In two joints of a robot arm, a cable bundle up to 20 mm thick passes through a steel tube and twists by as much as 170° either way, and this part keeps it from rubbing on steel. The tube has a 55 mm bore and is 133 mm long; at one end its bore opens into a recess 62.2 mm across and 2 mm deep, against which the next link is bolted, with a 57 mm hole in its middle. The other end stands free, and 2,400 are needed a year.

Cables that twist need a smooth, slippery wall and no sharp edge. Acetal gives the first without grease, and turning it from tube needs no mould for 2,400 a year.

The outside is 54.9 mm, so it slides into the bore with 0.1 mm of play. A 50 mm bore leaves a wall of about 2.5 mm and ample room round the bundle.

At the recessed end a collar, 61.9 mm across and 2 mm thick, fills the recess. The link's 57 mm hole covers its edge by more than 2 mm all round, so the joint itself traps the liner and no screw or glue is needed.

The liner is 137 mm long and stands 4 mm out of the tube's free end, where the cables would otherwise bend over a steel edge. Both ends of its bore have 1.5 mm chamfers.

CAD program (build123d, mm):

```python
"""Main liner. Z is its axis; the collar's outer face, at the tube's recessed end, lies at z = 38, and the liner's free end at z = -99."""

import math
from collections import namedtuple
from build123d import *

Z = Vector(0, 0, 1)
LEAD_IN = 0.5
Motor = namedtuple("Motor", "name square corner flange pilot pcd screw stator brake cap cap_d rotor shaft reach key end_screw")
BIG_MOTOR = Motor("Waist", 130, 164, 14, 110, 145, 8, 98, 40, 32, 70, 66, 22, 40, 25, 8)
Gear = namedtuple("Gear", "module teeth width bore hub length")
BIG_PINION, BIG_WHEEL = Gear(2, 23, 21, 22, 36, 32.5), Gear(2, 81, 16, 72, 136, 8)
Drive = namedtuple("Drive", "name flange pilot case_pcd case_screw carrier out_pcd out_screw seal sleeve_seal ratio motor pinion wheel outlet")
BIG_DRIVE = Drive("Main", 250, 210, 232, 10, 180, 140, 12, (230, 260, 15), (60, 80, 8), 36.75, BIG_MOTOR, BIG_PINION, BIG_WHEEL, 180)
MOTOR_FACE = -90
OUTPUT_FACE = 38
SLEEVE_WALL = 2.5
LINER_WALL, LINER_COLLAR = 2.5, (7, 2)  # the plastic liner's wall; its collar: so much wider than the liner's outside, and so thick


def frame(at, up, ahead=None):
    """A place with its Z along up."""
    return Plane(origin=at, z_dir=up, x_dir=ahead).location


def polar(radius, angle, about=(0, 0)):
    return about[0] + radius * math.cos(math.radians(angle)), about[1] + radius * math.sin(math.radians(angle))


def grown(circles, by):
    return [(u, v, r + by) for u, v, r in circles]


def outline(circles):
    """The face that a band round the circles encloses."""
    if len(circles) == 1:
        return Face(Wire.make_circle(circles[0][2], Plane((*circles[0][:2], 0))))
    if sum(a[0] * b[1] - a[1] * b[0] for a, b in zip(circles, circles[1:] + circles[:1])) < 0:
        circles = circles[::-1]
    pairs = list(zip(circles, circles[1:] + circles[:1]))
    normals = [math.degrees(math.atan2(b[1] - a[1], b[0] - a[0]) - math.acos((a[2] - b[2]) / math.dist(a[:2], b[:2]))) for a, b in pairs]
    edges = []
    for (a, b), before, after in zip(pairs, normals[-1:] + normals, normals):
        edges.append(Edge.make_three_point_arc(*(polar(a[2], angle, a) for angle in (before, before + (after - before) % 360 / 2, after))))
        edges.append(Edge.make_line(polar(a[2], after, a), polar(b[2], after, b)))
    return Face(Wire(edges))


def half_section(profile):
    """The face to revolve about Z, from corners (diameter, z); a third number chamfers that corner."""
    spots, rim = [Vector(c[0] / 2, 0, c[1]) for c in profile], []
    for corner, before, here, after in zip(profile, spots[-1:] + spots, spots, spots[1:] + spots):
        rim += [here + (other - here).normalized() * corner[2] for other in (before, after)] if len(corner) > 2 else [here]
    return Face(Wire.make_polygon(rim))


OUTLINED = ("recess", "groove", "slot")


def pilot_hole(cut):
    """Diameter and full depth of the drilling for a hole."""
    if cut.kind == "tap":
        return round((cut.d - cut.extra) * 20) / 20, cut.depth + 3 * cut.extra
    return (cut.d - 0.2, cut.depth + 1.5) if cut.kind == "ream" else (cut.d, cut.depth)


def cut_away(cut):
    """What one feature takes off, about its own mouth."""
    with BuildPart() as chip:
        if cut.kind in OUTLINED:
            local = [Plane(frame(cut.spots[0], cut.up)).to_local_coords(s) for s in cut.spots]
            circles = [(s.X, s.Y, r) for s, r in zip(local, cut.extra)]
            if cut.kind == "recess":
                extrude(outline(circles), cut.above, Z)
            elif cut.kind == "slot":
                extrude(outline(circles), cut.depth, -Z)
            else:
                extrude(outline(grown(circles, cut.d)) - outline(circles), cut.depth, -Z)
            return chip.part
        if cut.kind == "face":
            inner = [(0, cut.depth), (cut.d, cut.depth, 2 * LEAD_IN), (cut.d, 0)] if cut.d else [(0, 0)]
            profile = [*inner, (cut.extra, 0), (cut.extra, cut.above), (0, cut.above)]
        elif cut.kind == "seat":
            profile = [(0, 0), (cut.d + 2 * LEAD_IN, 0), (cut.d, -LEAD_IN), (cut.d, -cut.depth), (0, -cut.depth)]
        elif cut.kind in ("bore", "undercut"):
            profile = [(0, cut.above), (cut.d, cut.above), (cut.d, -cut.depth), (0, -cut.depth)]
        else:
            d, depth = pilot_hole(cut)
            below = [(d, -cut.depth), (d, -depth)] if depth > cut.depth else []
            profile = [(0, 0), (cut.d, 0), (cut.d, -cut.depth), *below, (0, -depth - 0.3 * d)]
        revolve(half_section(profile), Axis.Z)
    return chip.part


def machine(cuts):
    """Takes the features off the part that is being built, one after the other."""
    for cut in cuts:
        chip = cut_away(cut)
        with Locations([frame(s, cut.up) for s in (cut.spots[:1] if cut.kind in OUTLINED else cut.spots)]):
            add(chip, mode=Mode.SUBTRACT)


def liner_profile(drive):
    """The liner stands out of the sleeve, so that the harness touches no steel; the link traps its collar."""
    tube, end, under = drive.sleeve_seal[0] - 2 * SLEEVE_WALL - 0.1, MOTOR_FACE - 9, OUTPUT_FACE - LINER_COLLAR[1]
    bore, collar = round(tube - 2 * LINER_WALL), tube + LINER_COLLAR[0]
    return [(bore, end, 1.5), (tube, end, LEAD_IN), (tube, under), (collar, under), (collar, OUTPUT_FACE, 0.2), (bore, OUTPUT_FACE, 1.5)]


profile = liner_profile(BIG_DRIVE)
cuts = ()

with BuildPart() as piece:
    revolve(half_section(profile), Axis.Z)
    machine(cuts)

result = piece.part
```
